Top half of a toy crab's motor box; all the works mount in it. Datum: box centre at its base; x left, y rear, z up, mm.
- Lower half: joint at z 16.2, 56 by 57. Its Ø4.4 bosses end at (±21.5,-6.5,20.5) and (±15,17.3,12.5), for 2.2 screws from above.
- Soft plugs close the front screw wells at z 31.2: stems Ø4.75 by 2.8, heads Ø6.4.
- LR03 cell along x at y 17.3, z 24.4; contacts 10 wide with 2.4 tails at x ±25.
- Door over the cell: tongues rearward at x 0 and ±17.5; M2 nuts at (±16.5,6.7), top z 23.7.
- Motor bracket: screws upward at (±13.7,-11.5,21.9).
- Weight: visible, sweeps radius 10.7 about (0,-6.5), z 32.2 to 40.1, with 3 N.
- Switch 8.6 by 4 by 4, face y 23.3, z 15; fuse Ø6.9 by 3 at (2.6,12.6,15.4).
- Eye pegs 7 by 5.5 enter at (±15.5,-28.5,15.7), rising 9°; inner ends lift with 45 N.

The weight must be seen, so the shell is clear ABS, moulded with 1.2 mm walls. A round turret 14 mm high houses the weight, and two screw posts in its wall leave 1.5 mm to the sweep.

Everything that opens upward draws one way: the cell bay, the door's seats and the screw wells. The cell rests on two cradles. A dip in the floor under one end lets a finger rock it out.

Switch pocket, fuse seat and lead forks hang under the bay, so the leads are soldered with the shell upside down and none ties the halves together. Crush ribs hold switch and fuse without screws.

The nuts enter hexagon pockets from below, so a pull on the door seats them harder. Towers round the screw wells nest over the lower bosses and align the halves. The eye sockets are split at the joint and need no slides.

The part in CadQuery (millimetres):

```python
"""Upper shell."""

import cadquery as cq
from math import cos, radians, sin, tan

GRIP = 0.05  # the nut pockets and side sockets are this much under size, against rattle
LEAD_IN = 0.3
WALL, RIB, DRAFT = 1.2, 1, 0.6
BOX_W, BOX_L, BOX_R, BOX_DRAFT = 56, 57, 2.5, 4
SEAM_Z = 16.2
TOP_Z = 31.2
TURRET_Z = 45.2
BROW_Z, BROW_Y = 20.5, -18.5
MOTOR_Y, CELL_Y, CELL_Z = -6.5, 17.3, 24.4
TURRET_FOOT_D, TURRET_TOP_D, TURRET_R = 32.4, 27.2, 0.6
PLUG_X = 21.5
PLUG_L = 3
SOCKET_Y, SOCKET_D, SOCKET_PROUD, SOCKET_BORE, SOCKET_R = 9.5, 7, 1.7, 4, 0.4
MARK_Y = 1.1
UPPER_MARK = (19.6, 1.5)
ROOF_Z = TOP_Z - WALL
SCREWS = [(side * x, y, z) for x, y, z in [(PLUG_X, MOTOR_Y, 20.5), (15, CELL_Y, 12.5)] for side in (1, -1)]  # x, y, where the bosses meet
PLUGS = [(side * PLUG_X, MOTOR_Y, TOP_Z) for side in (1, -1)]
SCREW_D = 2.2
PILOT_D = 1.75
CLEAR_D = 2.4
WELL_D = 4.7
BOSS_D, TOWER_D, NEST, NEST_MOUTH, HEAD_SEAT = 4.4, 6.8, 1.2, 0.5, 1.5
POST_R, POST_ANGLE = 14.6, 20  # two screw posts in the turret's wall, ahead of the motor's axis
POST_Z = 21.9
POST_PILOT = 8.5
POSTS = [(side * POST_R * cos(radians(POST_ANGLE)), MOTOR_Y - POST_R * sin(radians(POST_ANGLE))) for side in (1, -1)]
CRUSH, CRUSH_R, CRUSH_LEAD, POCKET_PLAY = 0.15, 0.6, 2.5, 0.25  # crush ribs stand this far into the motor, switch and fuse
CELL_D = 10.3
BAY_L, BAY_W, BAY_Z = 51, 12.4, 18.6
CRADLE_X, CRADLE_D = 9, 10.7
DIP_X, DIP_W, DIP_DEEP = -20.3, 9.4, 2  # pressed down into this dip, the cell rocks on its cradle and lifts its plus end 8 mm
DOOR_GAP = 0.2
DOOR_RIB_H = 2.5
TAB_X = 16.5
TAB_Y = 6.7
TAB_D = 7.6
TAB_Z = 28
TAB_BLEND = 1
TABS = [(TAB_X, TAB_Y), (-TAB_X, TAB_Y)]
TONGUES = [(-17.5, 8), (0, 5), (17.5, 8)]
NUT_AF, NUT_H = 4, 1.6  # ISO 4032 M2
NUT_Z, NUT_BORE = POST_Z + NUT_H + 0.2, 2.8  # the nut's face, and the free bore between it and the door
CONTACT_W = 10
TAIL_W = 2.4
TAIL_SLOT = 0.8
BARB = 0.25
CONTACT_X = BAY_L / 2 - 0.15
GROOVE, RAIL_GAP, RAIL_T = 0.5, 8.4, 0.8
BAY_BASE = BAY_Z - RIB
SWITCH_W, SWITCH_L, SWITCH_H, SWITCH_Y, SWITCH_Z = 8.6, 4, 4, 23.3, 15
PIN_PITCH = 2.5
FORK_X, FORK_Y, FORK_Z, LEAD_D, FORK_PINCH = 10, 12, 13.5, 0.9, 0.2  # forks that pinch the two long leads
FUSE_D = 6.9
FUSE_T = 3
FUSE_PITCH = 5.1
FUSE_Y = 12.6
FUSE_Z = SWITCH_Z + 0.38
FUSE_RIB_ANGLE = 27
EYE_X, EYE_Y, EYE_Z, EYE_DROOP = 15.5, -32.4, 29, 9  # the middle of the cap's rim
CLIP_WEB = 1.5
PEG_TOP = 11
PEG_W = 7
PEG_H = 5.5
PEG_PLAY = 0.05
LATCH_L = 9


def lean(height, angle):
    return height * tan(radians(angle))


def level(z):
    return cq.Workplane("XY", origin=(0, 0, z))


def drafted(outline, height, angle):
    """Solids on the outline's wires; their sides lean in by the angle and keep sharp corners."""
    solids = []
    for wire in outline.vals():
        end = wire.offset2D(-lean(abs(height), angle), "intersection")[0]
        solids.append(cq.Solid.makeLoft([wire, end.moved(cq.Location((0, 0, height)))], True))
    return cq.Workplane().newObject(solids).combine()


def cones(points, bottom, top, height):
    """Upright cones that stand on the points."""
    cone = cq.Solid.makeCone(bottom, top, height)
    return cq.Workplane().newObject([cone.moved(cq.Location(point)) for point in points]).combine()


def eye_place(side):
    """The middle of an eye's rim: z points out of the wall and a little down, x toward the clip."""
    tilt = cq.Location((side * EYE_X, EYE_Y, EYE_Z), (1, 0, 0), 90 + EYE_DROOP)
    return tilt * cq.Location((0, 0, 0), (0, 0, 1), -90)


def upper_body(inset=0.0):
    """Box with its sloping brow, and the turret; with an inset, the room inside."""
    brow_foot = -BOX_L / 2 + lean(BROW_Z - SEAM_Z, BOX_DRAFT)
    brow = cq.Plane((0, brow_foot, BROW_Z), (1, 0, 0), (0, BROW_Z - TOP_Z, BROW_Y - brow_foot))
    slope = (TURRET_FOOT_D - TURRET_TOP_D) / 2 / (TURRET_Z - TOP_Z)
    turret = cones(
        [(0, MOTOR_Y, BROW_Z)],
        TURRET_FOOT_D / 2 + slope * (TOP_Z - BROW_Z) - inset,
        TURRET_TOP_D / 2 + slope * inset - inset,
        TURRET_Z - BROW_Z - inset,
    )
    turret = turret.edges(">Z").fillet(TURRET_R / (2 if inset else 1))
    body = (
        level(SEAM_Z)
        .rect(BOX_W - 2 * inset, BOX_L - 2 * inset)
        .extrude(TOP_Z - SEAM_Z - inset, taper=BOX_DRAFT)
        .cut(cq.Workplane(brow).workplane(offset=-inset).rect(4 * BOX_W, 4 * BOX_L).extrude(BOX_L))
    )
    body = body.edges().filter(lambda edge: edge.Center().z > SEAM_Z + 1).fillet(BOX_R - inset)
    return body.union(turret)


def side_sockets(diameter):
    """The half sockets on both side walls; the seam splits them."""
    rim = diameter == SOCKET_D
    sunk = WALL / 2 if rim else 1.5 * WALL  # a rim ends in the wall, a bore passes through it
    sockets = (
        cq.Workplane("YZ", origin=(BOX_W / 2 - sunk, 0, 0))
        .pushPoints([(SOCKET_Y, SEAM_Z), (-SOCKET_Y, SEAM_Z)])
        .circle(diameter / 2)
        .extrude(SOCKET_PROUD + sunk)
    )
    if rim:
        sockets = sockets.edges(">X").fillet(SOCKET_R)
    sockets = sockets.mirror("YZ", union=True)
    return sockets.intersect(level(SEAM_Z).rect(2 * BOX_W, BOX_L).extrude(SOCKET_D))


def wall_mark(z, diameter):
    """A round mark in the left wall; its floor stands upright, so that it draws."""
    floor = BOX_W / 2 - lean(abs(z - SEAM_Z) + diameter / 2 + 0.2, BOX_DRAFT)
    return cq.Workplane("YZ", origin=(floor, 0, 0)).center(MARK_Y, z).circle(diameter / 2).extrude(WALL)


def front_bores():
    """Sockets for the eye pegs, through wall and saddle. Their sides are upright and the seam crosses both, so each half draws straight."""
    peg = drafted(
        level(-CLIP_WEB).center(PEG_TOP + PEG_H / 2, 0).rect(PEG_H + PEG_PLAY, 2 * PEG_W),
        -LATCH_L - 2,
        DRAFT,
    ).val()
    bores = cq.Workplane().newObject([peg.moved(eye_place(side)) for side in (1, -1)]).combine()
    return bores.intersect(
        level(SEAM_Z)
        .pushPoints([(EYE_X, EYE_Y), (-EYE_X, EYE_Y)])
        .rect(PEG_W + 2 * PEG_PLAY, 4 * LATCH_L)
        .extrude(PEG_H, taper=DRAFT)
    )


def saddles():
    """Behind each front socket stands a cross wall on two ribs, which bears the peg's end and catches its barb."""
    back = (eye_place(1) * cq.Location((PEG_TOP, 0, -CLIP_WEB - LATCH_L))).toTuple()[0][1]
    inner = (PEG_W + 0.6) / 2
    outer = inner + RIB
    walls = (
        level(SEAM_Z)
        .center(EYE_X, back)
        .polyline([
            (-outer, -LATCH_L), (-inner, -LATCH_L), (-inner, -WALL), (inner, -WALL),
            (inner, -LATCH_L), (outer, -LATCH_L), (outer, 0), (-outer, 0),
        ])
        .close()
    )
    return drafted(walls, TOP_Z - SEAM_Z, -DRAFT).mirror("YZ", union=True)


def tab_outline(z, gap):
    """The door's two tabs, blended into its front edge; with a gap, their seats, and with a wall as well, what lies round these."""
    half, edge = TAB_D / 2 + gap, CELL_Y - BAY_W / 2 + DOOR_GAP - gap - TAB_Y
    far = edge + gap + 0.8
    tab = cq.Workplane().moveTo(-half, 0).threePointArc((0, -half), (half, 0))
    if gap < TAB_BLEND:
        blend, wide = TAB_BLEND - gap, (TAB_D + 3 * TAB_BLEND) / 2
        tab = (
            tab.lineTo(half, edge - blend)
            .tangentArcPoint((half + blend, edge), relative=False)
            .lineTo(wide, edge)
            .lineTo(wide, far)
            .lineTo(-wide, far)
            .lineTo(-wide, edge)
            .lineTo(-half - blend, edge)
            .tangentArcPoint((-half, edge - blend), relative=False)
            .close()
        )
    else:
        tab = tab.lineTo(half, far).lineTo(-half, far).close()
    return cq.Workplane().newObject([tab.val().moved(cq.Location((x, y, z))) for x, y in TABS])


def crush_rib(length, lead=CRUSH_LEAD):
    """A round rib that stands on z = 0 and ends in a cone, which leads the part in."""
    top = CRUSH_R - lean(length / 2, DRAFT)
    return cones([(0, 0, 0)], 2 * CRUSH_R - top, top, length).union(cones([(0, 0, length)], top, 0.15, lead))


def dip_outline(z, more):
    length = -DIP_X - CRADLE_X - RIB + 2 * more
    return level(z).center(DIP_X - more + length / 2, CELL_Y).rect(length, DIP_W + 2 * more)


def bay_room():
    """All that opens upward: cell bay with its dip, seats of the door's tabs, screw wells and the slots for the contacts' tails."""
    room = (
        drafted(level(TOP_Z).center(0, CELL_Y).rect(BAY_L, BAY_W), BAY_Z - TOP_Z, DRAFT)
        .union(drafted(dip_outline(BAY_Z, 0), -DIP_DEEP, 1))
        .union(drafted(tab_outline(TOP_Z, DOOR_GAP), TAB_Z - TOP_Z, 1))
        .union(cones([(x, y, NUT_Z) for x, y in TABS], NUT_BORE / 2, NUT_BORE / 2 + lean(TAB_Z - NUT_Z, DRAFT), TAB_Z - NUT_Z))
        .union(cones([(x, y, TAB_Z - LEAD_IN) for x, y in TABS], NUT_BORE / 2, NUT_BORE / 2 + LEAD_IN, LEAD_IN))
        .union(
            level(BAY_Z)
            .pushPoints([(side * (CONTACT_X - TAIL_SLOT / 2), CELL_Y) for side in (1, -1)])
            .rect(TAIL_SLOT, TAIL_W + 0.6)
            .extrude(-RIB)
        )
    )
    for x, y, z in SCREWS:
        deep = (TOP_Z - PLUG_L if y == MOTOR_Y else BAY_Z) - z - HEAD_SEAT
        room = room.union(level(z).center(x, y).circle(CLEAR_D / 2).extrude(HEAD_SEAT))
        room = room.union(cones([(x, y, z + HEAD_SEAT)], WELL_D / 2 - lean(deep, DRAFT), WELL_D / 2, deep))
    return room.union(cq.Workplane().pushPoints(PLUGS).circle(WELL_D / 2).extrude(-PLUG_L))


def wiring_seats():
    """Under the cell bay: the switch's pocket, the fuse's seat and the two lead forks."""
    hang, rim, rib_off = level(BAY_BASE), SWITCH_Z - SWITCH_H / 2 + 0.2, CRUSH_R - CRUSH
    back, wide = SWITCH_Y - SWITCH_L, SWITCH_W + 2 * POCKET_PLAY

    fork = drafted(level(BAY_BASE).rect(1, LEAD_D + 2 * WALL), FORK_Z - 2 - BAY_BASE, DRAFT)
    fork = fork.cut(drafted(level(FORK_Z + 0.6).rect(2 * WALL, LEAD_D - FORK_PINCH), -3, -1))
    fork = fork.edges("|X and <Z").sort(lambda edge: edge.Center().y)[1:3].chamfer(LEAD_IN)

    # ribs at the sides centre the switch, those behind push its face against the front wall
    slot, pocket = PIN_PITCH + 0.65, wide / 2
    front, rear = SWITCH_Y, SWITCH_Y - SWITCH_L - POCKET_PLAY
    cheek = hang.polyline([
        (slot, rear - RIB), (pocket + RIB, rear - RIB), (pocket + RIB, front + RIB), (slot, front + RIB),
        (slot, front), (pocket, front), (pocket, rear), (slot, rear),
    ]).close()
    seats = drafted(cheek, rim - BAY_BASE, DRAFT).mirror("YZ", union=True)
    seats = seats.cut(  # lead-in
        level(rim)
        .center(0, (front + rear) / 2)
        .rect(wide + 2 * LEAD_IN, SWITCH_L + POCKET_PLAY + 2 * LEAD_IN)
        .extrude(1, taper=30)
    )
    seats = seats.union(
        level(BAY_BASE).center(0, back + SWITCH_L / 2).rect(SWITCH_W - 3, RIB).extrude(SWITCH_Z + SWITCH_H / 2 - BAY_BASE)
    )
    ribs = [(SWITCH_W / 2 + rib_off, back + SWITCH_L / 2), (SWITCH_W / 2 - 0.5, back - rib_off)]
    switch_rib = crush_rib(SWITCH_H - 1, 1).rotate((0, 0, 0), (1, 0, 0), 180)
    for x, y in ribs:
        for side in (1, -1):
            seats = seats.union(switch_rib.translate((side * x, y, BAY_BASE)))

    # two cheeks with two ribs each grip the rim of the fuse, which lies on a pad
    reach = FUSE_D / 2 + rib_off
    across, along = 2 * reach * cos(radians(FUSE_RIB_ANGLE)), 2 * reach * sin(radians(FUSE_RIB_ANGLE))
    cheek_x = (FUSE_D + 2 * POCKET_PLAY + RIB - 0.2) / 2
    cheeks = (
        level(BAY_BASE)
        .pushPoints([(FUSE_PITCH / 2 + side * cheek_x, FUSE_Y) for side in (1, -1)])
        .rect(RIB, along + 0.6)
    )
    seats = seats.union(drafted(cheeks, rim - BAY_BASE, DRAFT))
    fuse_rib = crush_rib(FUSE_T + 0.2, 1).rotate((0, 0, 0), (1, 0, 0), 180)
    for side in (1, -1):
        for end in (1, -1):
            seats = seats.union(fuse_rib.translate((FUSE_PITCH / 2 + side * across / 2, FUSE_Y + end * along / 2, BAY_BASE)))
    seats = seats.union(
        level(BAY_BASE).center(FUSE_PITCH / 2, FUSE_Y).rect(RIB, 3).extrude(FUSE_Z + FUSE_T / 2 - BAY_BASE)
    )
    for side in (1, -1):
        seats = seats.union(fork.translate((side * FORK_X, FORK_Y, 0)))
    return seats


# walls of the bay
inside = drafted(
    level(BAY_BASE).center(0, CELL_Y).rect(BOX_W, BAY_W + 2 * RIB - 2 * lean(TOP_Z - BAY_BASE, DRAFT)),
    TOP_Z - BAY_BASE,
    -DRAFT,
)
inside = inside.union(drafted(tab_outline(TAB_Z - RIB, DOOR_GAP + RIB), TOP_Z - TAB_Z + RIB, -1))
inside = inside.union(  # nut holders
    cones(
        [(x, y, POST_Z) for x, y in TABS],
        NUT_AF / 2 + RIB + 0.1,
        NUT_AF / 2 + RIB + 0.1 + lean(TAB_Z - POST_Z, DRAFT),
        TAB_Z - POST_Z,
    )
)
inside = inside.union(  # posts in the turret's wall
    cones([(x, y, POST_Z) for x, y in POSTS], BOSS_D / 2, BOSS_D / 2 + lean(TURRET_Z - POST_Z, DRAFT), TURRET_Z - POST_Z)
)
inside = inside.union(saddles()).intersect(upper_body(WALL / 2))
inside = inside.union(drafted(dip_outline(BAY_BASE, RIB), -DIP_DEEP, 1))
for x, y, z in SCREWS:  # towers round the screw wells
    high = (ROOF_Z if y == MOTOR_Y else BAY_BASE) + 0.5 - z + NEST
    inside = inside.union(cones([(x, y, z - NEST)], TOWER_D / 2, TOWER_D / 2 + lean(high, DRAFT), high))
for x, width in TONGUES:  # windows for the door's tongues
    window = level(ROOF_Z).center(x, CELL_Y + BAY_W / 2 + 0.6).rect(width + 0.6, 2)
    inside = inside.cut(drafted(window, BAY_BASE - ROOF_Z - 1, -DRAFT))
inside = inside.union(wiring_seats())

# cradles for the cell and rails for the contacts, which also carry the door
fittings_h = BAY_Z - ROOF_Z - 0.2
fittings = drafted(
    level(ROOF_Z).pushPoints([(CRADLE_X, CELL_Y), (-CRADLE_X, CELL_Y)]).rect(RIB, BAY_W + 0.4),
    fittings_h,
    -DRAFT,
)
face, back, edge = BAY_L / 2 + 0.3, CONTACT_X - GROOVE - 0.1, BAY_W / 2 + 0.2
groove = CONTACT_W / 2 + BARB + 0.05
rail = [(face, edge), (back - RAIL_T, edge), (back - RAIL_T, RAIL_GAP / 2), (back, RAIL_GAP / 2), (back, groove), (face, groove)]
for end in (1, -1):
    for side in (1, -1):
        outline = level(ROOF_Z).polyline([(end * x, CELL_Y + side * y) for x, y in rail[::end * side]]).close()
        fittings = fittings.union(drafted(outline, fittings_h, -DRAFT))
fittings = fittings.cut(
    cq.Workplane("YZ", origin=(0, CELL_Y, CELL_Z + (CRADLE_D - CELL_D) / 2))
    .moveTo(-CRADLE_D / 2, 0)
    .threePointArc((0, -CRADLE_D / 2), (CRADLE_D / 2, 0))
    .lineTo(CRADLE_D / 2 + 0.1, 8)
    .lineTo(-CRADLE_D / 2 - 0.1, 8)
    .close()
    .extrude(CRADLE_X + RIB, both=True)
)
fittings = fittings.cut(  # room for the door's rib
    cq.Workplane("YZ", origin=(0, CELL_Y - BAY_W / 2, ROOF_Z - DOOR_RIB_H - 0.1 + BAY_W / 2))
    .rect(BAY_W, BAY_W)
    .extrude(CRADLE_X + RIB, both=True)
)

shell = (
    upper_body()
    .union(side_sockets(SOCKET_D))
    .cut(upper_body(WALL))
    .union(inside)
    .cut(bay_room())
    .union(fittings)
    .cut(side_sockets(SOCKET_BORE - GRIP))
    .cut(front_bores())
    .cut(wall_mark(*UPPER_MARK))
    .cut(level(NUT_Z).pushPoints(TABS).polygon(6, (NUT_AF - GRIP) / cos(radians(30))).extrude(POST_Z - NUT_Z))
    .cut(cones([(x, y, z - NEST) for x, y, z in SCREWS], BOSS_D / 2 + NEST_MOUTH, BOSS_D / 2 + 0.1, NEST))
    .cut(cones([(x, y, POST_Z) for x, y in POSTS], PILOT_D / 2, PILOT_D / 2 - lean(POST_PILOT, DRAFT), POST_PILOT))
    .cut(cones([(x, y, POST_Z) for x, y in POSTS], SCREW_D / 2 + 0.1, PILOT_D / 2, 0.5))
)

result = shell
```
